Body of a 186 W fan-cooled motor for damp, dusty rooms (IP55). Sizes in mm; stations run back from the front rim.

- Stator: 90.09 to 90.185 across, stations 27 to 87; 2.7 N·m, about 80 W of heat, 0.25 gap to the rotor.
- End shields: 94 × 3.5 spigots, rims at 0 and 105; three M4 screws each on a 53.5 radius, one at the bottom, two 20 above the axis. Belt pull puts 369 N on the front shield.
- Feet: 45 below the axis, M5 screws 33.5 either side at 37.5 and 72.5; alternatively on a flank.
- Terminal box: 59 above the axis, centred at 40; M4 screws on a 44 square.
- Nine leads pass from the front, over coil ends 81 across, into the box.
- Rating plate: M3 screws on one flank, 58.5 out, 5 up, at 20 and 88.
- Outside earth: an M4 screw on either flank, 44 out, 36 up, at 17.5.
- Fan air flows forward outside.
- 20,000 a year.

One part must grip the stator, centre both shields and shed 80 W. Die-cast A380 conducts heat well and forms fins, bosses and a hollow box pad in one shot, which pays at 20,000 a year.

The fins stand in four banks, each parallel to its own slide with 2° of draft; radial fins would lock the slides. The 90 mm stator seat and both 94 mm recesses are bored in one chucking, to protect the 0.25 mm gap. The front bore stays as cast and narrows to 87 mm, which leaves a 1.5 mm shoulder to stop the stator.

The wall round the seat is 5 mm, but 4 mm under the box pad, for a sixth of the way round. If the stator were rigid, the tightest would stretch the wall by 0.185/90 × 71,000 = 146 MPa on average, and the thin part by 146/(5/6 × 4/5 + 1/6) = 175 MPa, over the yield of about 160. But the stator's yoke, 6.6 mm of steel, gives too, and takes 4.8 × 71/(4.8 × 71 + 6.6 × 200) = 21% of the stretch (4.8 mm is the wall's mean). That leaves 139 MPa in the thin part, close to yield, so the stator's outside must be gauged.

A channel over the front coil ends takes the leads to a 10 × 32 mm window just ahead of the stator. M5 bosses at all four corners let the feet move to a flank.

The part in CadQuery (millimetres):

```python
"""Housing, built along z from its front rim, with y up.

Names in _X are stations from the shaft's shoulder, which lies 25 ahead of that rim.
"""

from math import hypot, radians, sqrt, tan
import cadquery as cq

FOOT_A = 100
FOOT_B = 80
FOOT_C = 40
DRAFT = 2
TAP_DRILL = {3: 2.5, 4: 3.3, 5: 4.2}
TAP_RUNOUT = 1.5
HOUSING_X, HOUSING_L, HOUSING_R = 25, 105, 50
RECESS_D, RECESS_L = 94, 4
CAST_BORE_R = 43.5
FINS, FIN_PITCH, FIN_TIP = 8, 10, 1.5
FIN_REACH, CROWN_R, TOP_REACH, TOP_CORNER_REACH, CORNER_REACH = 58.5, 160, 55, 52, 43.5
LUG_R, LUG_UP, LUG_L, LUG_SEAT_D = 53.5, 2 * FIN_PITCH, 11, 9
LUGS = [(side * sqrt(LUG_R**2 - LUG_UP**2), LUG_UP) for side in (-1, 1)] + [(0, -LUG_R)]
BOSS_FACE, BOSS_OFFSET, BOSS_PITCH, BOSS_W, BOSS_TAP = 45, 33.5, 35, 15, 8.7
SPOT_D, SPOT_DEPTH = 10, 1
EARTH_PAD_X, EARTH_PAD_L, EARTH_PAD_FACE, EARTH_HOLE_X, EARTH_HOLE_UP, EARTH_TAP = 48, 20, 44, 42.5, 36, 7
PAD_W, PAD_R, PAD_TOP, PAD_WALL, PAD_SCREWS, PAD_TAP = 55, 5.5, 59, 2.5, 44, 9.5
LEAD_X, LEAD_WINDOW, CHANNEL_W, CHANNEL_R = 46, (10, 32), 37, 46.5
FOOT_X = FOOT_C + FOOT_B / 2
FOOT_SCREWS = [(side * BOSS_PITCH / 2, FOOT_A / 2 - BOSS_OFFSET) for side in (-1, 1)]
CORE_X = 52
CORE_D = 90
BOX_X = 65
ROOM_R = 1.4
PLATE_X = 79
PLATE_SCREWS = [(side * 34, FIN_PITCH / 2) for side in (-1, 1)]
PLATE_BOSS_D, PLATE_TAP = 6.5, 6.5


def square(pitch):
    return [(a * pitch / 2, b * pitch / 2) for a in (-1, 1) for b in (-1, 1)]


def turned(*profile):
    """A solid of revolution about z from (r, z) corners."""
    return cq.Workplane("XZ").polyline(profile).close().revolve(360, (0, 0, 0), (0, 1, 0))


def tapped(size, depth):
    """The room of a blind tapped hole that goes down from z = 0."""
    r, floor = TAP_DRILL[size] / 2, depth + TAP_RUNOUT
    return turned((0, 0), (size / 2, 0), (size / 2, -depth), (r, -depth), (r, -floor), (0, -floor - 0.6 * r))


def placed(tool, planes):
    """Copies of a solid, one on each plane."""
    return cq.Workplane(obj=cq.Compound.makeCompound([tool.val().moved(plane.location) for plane in planes]))


def barrel(reach, crown=CROWN_R):
    """A square bar with crowned sides: the outline of the fin tips."""
    d = crown - reach
    c = (sqrt(2 * crown**2 - d**2) - d) / 2
    return (
        cq.Workplane("XY")
        .moveTo(c, c)
        .threePointArc((0, reach), (-c, c))
        .threePointArc((-reach, 0), (-c, -c))
        .threePointArc((0, -reach), (c, -c))
        .threePointArc((reach, 0), (c, c))
        .close()
        .extrude(HOUSING_L)
    )


def fin_section():
    """The tube with four banks of fins, each parallel to the slide that forms it."""
    section = cq.Workplane("XY").circle(HOUSING_R).extrude(HOUSING_L)
    for bank in range(4):
        inner, outer = (FIN_REACH, CORNER_REACH) if bank else (TOP_REACH, TOP_CORNER_REACH)
        fins = cq.Workplane("XY")
        for k in range(1, FINS - 1) if bank == 2 else range(FINS):  # the feet take the place of two
            tip, height = outer if k in (0, FINS - 1) else inner, 20
            x = (k - (FINS - 1) / 2) * FIN_PITCH
            root = FIN_TIP / 2 + height * tan(radians(DRAFT))
            fins = fins.polyline([
                (x - root, tip - height), (x + root, tip - height), (x + FIN_TIP / 2, tip), (x - FIN_TIP / 2, tip),
            ]).close()
        section = section.union(fins.extrude(HOUSING_L).rotate((0, 0, 0), (0, 0, 1), 90 * bank))
    return (
        section.intersect(barrel(FIN_REACH))
        .edges("|Z")
        .filter(lambda e: hypot(e.Center().x, e.Center().y) < HOUSING_R + 2 and abs(e.Center().y) > FIN_TIP)
        .fillet(0.8)
    )


def corner_block(length, *outline):
    """A boss between two banks of fins, drafted along the diagonal so that both slides leave it."""
    wedge = (
        cq.Workplane(cq.Plane((0, 0, 0), (0, 0, 1), (1, 1, 0)))
        .workplane(offset=34)
        .rect(length + 2, 50)
        .extrude(32, taper=3)
    )
    return cq.Workplane("XY").polyline(outline).close().extrude(length, both=True).intersect(wedge)


def rounded(width, height, radius, inset=0):
    """A rectangle with round corners."""
    return cq.Sketch().rect(width - 2 * inset, height - 2 * inset).vertices().fillet(radius - inset)


def room_outline(width, screws, boss, inset=0):
    """A square room less a screw boss in each corner."""
    return (
        cq.Sketch()
        .rect(width - 2 * inset, width - 2 * inset)
        .push(square(screws + 2 * boss))
        .rect(4 * boss + 2 * inset, 4 * boss + 2 * inset, mode="s")
        .reset()
        .vertices("not(<X or >X or <Y or >Y)")
        .fillet(boss + inset)
        .reset()
        .vertices("<X or >X or <Y or >Y")
        .fillet(ROOM_R - inset)
    )


def drafted(plane, depth, draft, outline, *sizes):
    """A block that goes down from a plane and narrows by the draft."""
    floor = outline(*sizes, inset=depth * tan(radians(draft)))
    return (
        cq.Workplane(plane)
        .placeSketch(outline(*sizes), floor.moved(cq.Location((0, 0, -depth))))
        .loft(ruled=True)
    )


BOSS_Z = [FOOT_X - HOUSING_X + x for x, _ in FOOT_SCREWS]
PAD = cq.Plane((0, PAD_TOP, BOX_X - HOUSING_X), (0, 0, 1), (0, 1, 0))
FOOT_HOLES = [cq.Plane((side * BOSS_OFFSET, -BOSS_FACE, z), (0, 0, 1), (0, -1, 0)) for side in (-1, 1) for z in BOSS_Z]
SPARE_HOLES = [cq.Plane((side * BOSS_FACE, up * BOSS_OFFSET, z), (0, 0, 1), (side, 0, 0)) for side, up in square(2) for z in BOSS_Z]
EARTH_HOLES = [cq.Plane((side * EARTH_PAD_FACE, EARTH_HOLE_UP, EARTH_HOLE_X - HOUSING_X), (0, 0, 1), (side, 0, 0)) for side in (-1, 1)]
PAD_HOLES = [cq.Plane((x, PAD_TOP, BOX_X - HOUSING_X + z), (0, 0, 1), (0, 1, 0)) for x, z in square(PAD_SCREWS)]
# the plate's screws stand square to the crown of the fin tips
PLATE_HOLES = [
    cq.Workplane(cq.Plane((CROWN_R - FIN_REACH, 0, PLATE_X - HOUSING_X + x), (0, 0, 1), (-CROWN_R, y, 0)))
    .workplane(offset=CROWN_R).plane
    for x, y in PLATE_SCREWS
]


def housing_body():
    """The housing's outside as cast, before it has a bore."""
    slope, far = 1, HOUSING_R + 20
    # lugs for the shield screws, between two fins at each end
    body = (
        cq.Workplane("XY")
        .moveTo(0, LUG_UP).rect(2 * FIN_REACH, FIN_PITCH)
        .moveTo(0, -LUG_R).rect(FIN_PITCH, 2 * FIN_REACH)
        .extrude(HOUSING_L)
        .intersect(barrel(FIN_REACH))
        .cut(turned((HOUSING_R - 1, LUG_L), (far, LUG_L - slope), (far, HOUSING_L - LUG_L + slope),
                    (HOUSING_R - 1, HOUSING_L - LUG_L)))
    )
    body = fin_section().union(body)
    # the fins stop short of the machined rims; seats on the lugs are faced with the rims, and bear the shields
    for z, way in ((0, 1), (HOUSING_L, -1)):
        body = body.cut(turned((HOUSING_R - 0.5, z), (far, z), (far, z + way * (0.5 + slope)), (HOUSING_R - 0.2, z + way * 0.5)))
    body = (
        body.edges()
        .filter(lambda e: e.Length() < 2 * FIN_TIP and hypot(e.Center().x, e.Center().y) > HOUSING_R + 4)
        .fillet(2)
    )
    for z in (0, HOUSING_L - 2):
        body = body.union(cq.Workplane("XY", origin=(0, 0, z)).pushPoints(LUGS).circle(LUG_SEAT_D / 2).extrude(2))
    # foot bosses on all four corners: with the feet on the flank that has no plate, the box faces sideways
    upper = corner_block(BOSS_W, (34.5, 25), (BOSS_FACE, 25), (BOSS_FACE, 42.5), (42.5, 44.5), (34.5, 45.5))
    lower = corner_block(BOSS_W, (25, 25), (BOSS_FACE, 25), (BOSS_FACE, 40), (40, BOSS_FACE), (25, BOSS_FACE))
    lower = lower.rotate((0, 0, 0), (0, 0, 1), -90)
    earth = corner_block(EARTH_PAD_L, (35, 32), (EARTH_PAD_FACE, 32.5), (EARTH_PAD_FACE, 40), (42.5, 41.5), (35, 42))
    blocks = [boss.translate((0, 0, z)) for z in BOSS_Z for boss in (upper, lower)]
    blocks.append(earth.translate((0, 0, EARTH_PAD_X - HOUSING_X)))
    for block in blocks:
        body = body.union(block).union(block.mirror("YZ"))
    # bosses on a fin for the rating plate
    r = PLATE_BOSS_D / 2
    body = body.union(placed(turned((0, 0), (r, 0), (r + 10 * tan(radians(2 * DRAFT)), -10), (0, -10)), PLATE_HOLES))
    # hollow pad under the terminal box
    body = body.union(drafted(PAD, 22, -DRAFT, rounded, PAD_W, PAD_W, PAD_R))
    room = drafted(PAD, 18, DRAFT, room_outline, PAD_W - 2 * PAD_WALL, PAD_SCREWS, 4)
    body = body.cut(room.cut(cq.Workplane("XY").circle(HOUSING_R - 1).extrude(HOUSING_L, both=True)))
    window = cq.Plane((0, PAD_TOP - 9, LEAD_X - HOUSING_X), (0, 0, 1), (0, 1, 0))
    return body.cut(drafted(window, 12, DRAFT, rounded, *LEAD_WINDOW, 3))


def front_core():
    """The front of the bore stays as cast; its end is the shoulder for the stator.

    A channel along its top takes the leads from the open end, over the coil ends, to the window.
    """
    end = CORE_X - HOUSING_X
    return (
        cq.Workplane("XY", origin=(0, 0, -1))
        .center(0, HOUSING_R / 2)
        .rect(CHANNEL_W, HOUSING_R)
        .extrude(end + 1, taper=DRAFT)
        .intersect(turned((0, -1), (CHANNEL_R, -1), (CHANNEL_R - 1, end), (0, end)))
        .union(turned((0, -1), (CAST_BORE_R + 1.5, -1), (CAST_BORE_R, end), (0, end)))
    )


housing = housing_body().cut(front_core())
housing = housing.cut(cq.Workplane("XY", origin=(0, 0, CORE_X - HOUSING_X)).circle(CORE_D / 2).extrude(HOUSING_L))
for z in (0, HOUSING_L):
    rim = cq.Workplane("XY", origin=(0, 0, z))
    housing = housing.cut(rim.circle(RECESS_D / 2).extrude(RECESS_L, both=True))
    rim = cq.Workplane("XY", origin=(0, 0, z))
    housing = housing.cut(rim.pushPoints(LUGS).circle(2).extrude(LUG_L + 0.5, both=True))
housing = (
    housing.cut(placed(tapped(5, BOSS_TAP), FOOT_HOLES))
    .cut(placed(tapped(5, BOSS_TAP), SPARE_HOLES))
    .cut(placed(cq.Workplane("XY").circle(SPOT_D / 2).extrude(SPOT_DEPTH, both=True), SPARE_HOLES))
    .cut(placed(tapped(4, EARTH_TAP), EARTH_HOLES))
    .cut(placed(tapped(4, PAD_TAP), PAD_HOLES))
    .cut(placed(tapped(3, PLATE_TAP), PLATE_HOLES))
)

result = housing
```
